Everything in this 10 kPa dial gauge hangs on this part, which also leads dry air or natural gas to the capsule. Take y up from the dial's centre, z forward from the gauge's back.

- Pipe: M20 x 1.5, 20 mm shank on z 16, flat end at y -87, spigot 6 x 3 mm, 22 mm spanner. An M4 damper, 5 mm long, enters the foot.
- Capsule: 3.9 mm spigot, 20 mm flange and 5 x 1.5 O-ring at y 16, z 13; two M3 screws from behind at x ±7. Its 60 mm body starts at z 16.5.
- Movement: a spring leaf, back face z 26.5, lower end y -45, takes M3 screws at x ±6, y -41. It tilts 0.1 mm at the M3 zero screw, y -19, inside a spring 5.6 mm across and 5.5 mm long. Two M2 screw heads, 4 mm across and 1.6 mm high, stand out behind the leaf at x ±6, y -27.5.
- Case: thin sheet, inner back at z 5.

A shift of 0.024 mm between capsule and movement uses up the permitted error. Boiler houses, no paint; 8,000 a year.

Spanner torque, gas and the alignment of capsule and movement all meet here, so I use one solid 22 mm square bar. Its sides are the spanner flats, and the thin case stays out of the measuring path. 316 needs no paint and welds to a stainless case. The bar is sawn and gun drilled, the shank turned, and the open steps milled.

The 2.5 mm gas passage slants back by 4° from the foot to the capsule's port. Along the thread's axis, z 16, it would break out of the stem, whose front is at z 15.5 to leave the capsule 1 mm. One straight hole needs no plugs.

The O-ring's recess is 1.15 mm deep, which squeezes the cord by 0.35/1.5 = 23%.

A 0.5 mm shoulder at y -45 locates the leaf's end. Above the clamp the block drops to z 26.3, so the leaf has 0.2 mm for its 0.1 mm tilt. A 6 mm pocket, with its floor at z 21, houses the spring.

The part in build123d (millimetres):

```python
"""Socket."""

from math import cos, radians, sin, tan
from build123d import *

M3 = 3
M3_CLEAR = 3.4
SQUARE, SQUARE_BEVEL, AXIS_Z, SEAL_Y = 22, 20, 16, -87
THREAD_D = 20
THREAD_L = 20
UNDERCUT_D, UNDERCUT_L, SPIGOT_D, SPIGOT_L = 17.8, 2.5, 6, 3
LAND_Y, LAND_Z, STEP_Y, STEP_Z = -38, 26.5, -15, 26.3  # the spring leaf's land, and the step that stops it
STEM_Y, STEM_Z, SEAT_Y, SEAT_Z = 26, 15.5, 5, 13  # stem, and its seat for the capsule
POCKET_D, SPRING_Z, HEAD_ROOM = 6, 21, 2.2  # pockets in the step for the zero spring and two screw heads
INLET_DRILL, INLET_DEPTH, INLET_TAP = 3.3, 9, 6.5
BORE_D, BORE_SLANT, BORE_OFFSET, BORE_L = 2.5, 4, 0.3, 106  # gas passage
PORT_D, PORT_DEPTH = 4, 5.4  # capsule port
RECESS_D = 8.2
RECESS_DEPTH = 1.15
M3_DRILL, M3_DEPTH, M3_TAP = 2.5, 6.2, 5.4
DAMPER_D = 4
CAPSULE_Y = 16
FLANGE_X = 7
ZERO_Y = -19
LEAF_ENDS = (-45, STEP_Y)
CLAMP_Y, CARRY_Y, FIX_X = -41, -27.5, 6  # the leaf's screws: two clamp it to this block, two carry the movement and have their heads in the pockets


def polar(r, angle):
    return r * cos(radians(angle)), r * sin(radians(angle))


FOOT_Y, SHOULDER_Y, BACK_Z = SEAL_Y - SPIGOT_L, SEAL_Y + THREAD_L, AXIS_Z - SQUARE / 2
CAPSULE_SCREWS = [(x, CAPSULE_Y) for x in (-FLANGE_X, FLANGE_X)]
CLAMP_SCREWS = [(x, CLAMP_Y) for x in (-FIX_X, FIX_X)]
CARRY_SCREWS = [(x, CARRY_Y) for x in (-FIX_X, FIX_X)]
BORE_FROM, BORE_WAY = (0, FOOT_Y, AXIS_Z + BORE_OFFSET), (0, *polar(1, -BORE_SLANT))
UP = (Align.CENTER, Align.CENTER, Align.MIN)
DOWN = (Align.CENTER, Align.CENTER, Align.MAX)


def drilled(d, depth, angle=118):
    """The room of a blind drilled hole, down from z = 0."""
    with BuildPart() as room:
        Cylinder(d / 2, depth, align=DOWN)
        with Locations((0, 0, -depth)):
            Cone(0, d / 2, d / 2 / tan(radians(angle / 2)), align=DOWN)
    return room.part


def shank_outline():
    """The socket's turned end: (diameter, y) from the spigot to past the corners of the square."""
    lead, corners = (THREAD_D - UNDERCUT_D) / 2, 1.5 * SQUARE
    return [(SPIGOT_D - 0.6, FOOT_Y), (SPIGOT_D, FOOT_Y + 0.3), (SPIGOT_D, SEAL_Y), (UNDERCUT_D, SEAL_Y),
            (THREAD_D, SEAL_Y + lead), (THREAD_D, SHOULDER_Y - UNDERCUT_L - lead), (UNDERCUT_D, SHOULDER_Y - UNDERCUT_L),
            (UNDERCUT_D, SHOULDER_Y), (SQUARE - 0.2, SHOULDER_Y),
            (corners, SHOULDER_Y + (corners - SQUARE) / 2 * tan(radians(SQUARE_BEVEL)))]


with BuildPart() as socket:
    with BuildSketch(Plane.YZ):  # from the top: capsule's seat, stem, step, land and shoulder
        Polygon((FOOT_Y, BACK_Z), (STEM_Y, BACK_Z), (STEM_Y, SEAT_Z), (SEAT_Y, SEAT_Z), (SEAT_Y, STEM_Z), (STEP_Y, STEM_Z),
                (STEP_Y, STEP_Z), (LAND_Y, STEP_Z), (LAND_Y, LAND_Z), (LEAF_ENDS[0], LAND_Z),
                (LEAF_ENDS[0], BACK_Z + SQUARE), (FOOT_Y, BACK_Z + SQUARE), align=None)
    extrude(amount=SQUARE / 2, both=True)
    with BuildSketch(Plane.XY.offset(AXIS_Z)):
        Polygon((0, FOOT_Y), *[(d / 2, y) for d, y in shank_outline()], (SQUARE, STEM_Y), (0, STEM_Y), align=None)
    revolve(axis=Axis((0, 0, AXIS_Z), (0, 1, 0)), mode=Mode.INTERSECT)
    with Locations(Plane((0, FOOT_Y, AXIS_Z), z_dir=(0, -1, 0))):  # inlet, tapped for the damper
        CounterBoreHole(INLET_DRILL / 2, DAMPER_D / 2, INLET_TAP, INLET_DEPTH)
    with Locations((0, CAPSULE_Y, SEAT_Z)):  # capsule port with the O-ring's recess
        add(drilled(PORT_D, PORT_DEPTH, 140), mode=Mode.SUBTRACT)
        Hole(RECESS_D / 2, RECESS_DEPTH)
    with Locations(*CAPSULE_SCREWS):
        Hole(M3_CLEAR / 2)
    with Locations((0, ZERO_Y, STEP_Z)):
        Hole(POCKET_D / 2, STEP_Z - SPRING_Z)
    with Locations(*[(x, y, STEP_Z) for x, y in CARRY_SCREWS]):
        Hole(POCKET_D / 2, HEAD_ROOM)
    with Locations((0, ZERO_Y, SPRING_Z), *[(x, y, LAND_Z) for x, y in CLAMP_SCREWS]):
        add(drilled(M3_DRILL, M3_DEPTH, 140), mode=Mode.SUBTRACT)
        Hole(M3 / 2, M3_TAP)
    with Locations(Plane(BORE_FROM, z_dir=BORE_WAY)):  # gas passage
        Cylinder(BORE_D / 2, BORE_L, align=UP, mode=Mode.SUBTRACT)

result = socket.part
```
